This arm carries the right half of a pool robot's lid, which the owner swings open through 97° by hand. Its share of the lid's weight is under 5 N.

Datum: the hinge axis, at a plane 59.5 mm right of the robot's centre. Measure forward and up from the axis, and outward from the plane, in mm.

The lid offers two bosses for 3.5 mm screws, facing down, 4.5 above the axis. They lie 31 and 45 forward and 10 outward. The shell has a bearing slot 5.4 wide, open at the bottom, from 5.6 to 8 outward. A post on the hull closes it from below between 9.7 and 12.7 outward, with its top 2.7 under the axis. The arm passes through a notch in the shell whose floor is 12.5 below the axis.

It works wet, in chlorine and sand, without grease. We make 30,000 robots a year.

The hinge runs wet and ungreased, so the arm is moulded in acetal, which slides well on the shell's plastic, with its pin in one piece.

The pin is 5 mm across, with 0.2 mm of play all round in the slot. It is 9 mm long, so that it passes through the slot and also lies over the hull's post, which keeps it from dropping out. Even with 5 N at its tip, the pin's root sees only 5 × 9 / 12.3 = 3.7 MPa.

The arm is a plate 4 mm thick that bows down between the pin and the lid, and stays above the notch's floor. At its front a flange 3 mm thick turns outward under the two bosses and takes the screws from below. All of it draws along the hinge axis except the two screw holes, which cross that direction.

CAD program (OpenSCAD, mm):

```openscad
// Right hinge arm. Its z is the hinge's axis, pointing right.

$fn = 96;

DRAFT = 0.6;
CLEAR = 4.1;  // hole for a 3.5 screw
HINGE = [-162, 247.5];
HINGE_X = 59.5;
HINGE_PIN = 5;
HINGE_SCREWS = [[69.5, -131], [69.5, -117]];
HINGE_PAD = 252;

pad = HINGE_PAD - HINGE[1];
reach = HINGE_SCREWS[1][1] - HINGE[0] + 5;

function lean(height) = abs(height) * tan(DRAFT);

function left(heading) = [-sin(heading), cos(heading)];

// The points of corner p between a and b, moved inward; an arc where p has a radius.
function corner(a, p, b, by) =
    let (
        at = [p[0], p[1]],
        u = at - [a[0], a[1]],
        v = [b[0], b[1]] - at,
        heading = atan2(u[1], u[0]),
        turn = atan2(u[0] * v[1] - u[1] * v[0], u * v),
        way = (left(heading) + left(heading + turn)) / (1 + cos(turn)),
        r = len(p) > 2 ? sign(turn) * p[2] : 0,
        steps = ceil($fn * abs(turn) / 360)
    )
    r == 0
        ? [at + way * by]
        : [for (k = [0:steps]) at + way * r + (by - r) * left(heading + turn * k / steps)];

// Counterclockwise corners [x, y], or [x, y, radius] where they are rounded.
function outline(points, by = 0) =
    let (n = len(points))
    [for (k = [0:n - 1])
        each corner(points[(k + n - 1) % n], points[k], points[(k + 1) % n], by)];

// An outline extruded from z0 to z1, leaning in by the draft on its way.
module drafted_pad(points, z0, z1) {
    bottom = outline(points);
    top = outline(points, lean(z1 - z0));
    n = len(bottom);
    polyhedron(
        points = [
            for (p = bottom) [p[0], p[1], z0],
            for (p = top) [p[0], p[1], z1]
        ],
        faces = [
            [for (i = [0:n - 1]) i],
            [for (i = [0:n - 1]) 2 * n - 1 - i],
            for (i = [0:n - 1]) let (j = (i + 1) % n) [i, i + n, j + n, j]
        ],
        convexity = 4
    );
}

// A round pin of diameter d at z0, which narrows by the draft toward z1.
module post(d, z0, z1) {
    translate([0, 0, z0])
        cylinder(h = z1 - z0, r1 = d / 2, r2 = d / 2 - lean(z1 - z0));
}

difference() {
    union() {
        drafted_pad([
            [-4, -4.5, 3.6], [12, -10, 16], [32, pad - 8, 12], [reach, pad - 4],
            [reach, pad], [25, pad, 4], [12, 2.5, 9], [-4, 5.4, 3.6]
        ], 0, 4);
        drafted_pad([[26, pad - 3], [reach, pad - 3], [reach, pad], [26, pad]], 4, 15.5);
        post(HINGE_PIN, 4, 13);
    }
    for (s = HINGE_SCREWS)
        translate([s[1] - HINGE[0], pad + 1, s[0] - HINGE_X])
            rotate([90, 0, 0])
                cylinder(h = 5, d = CLEAR);
}
```
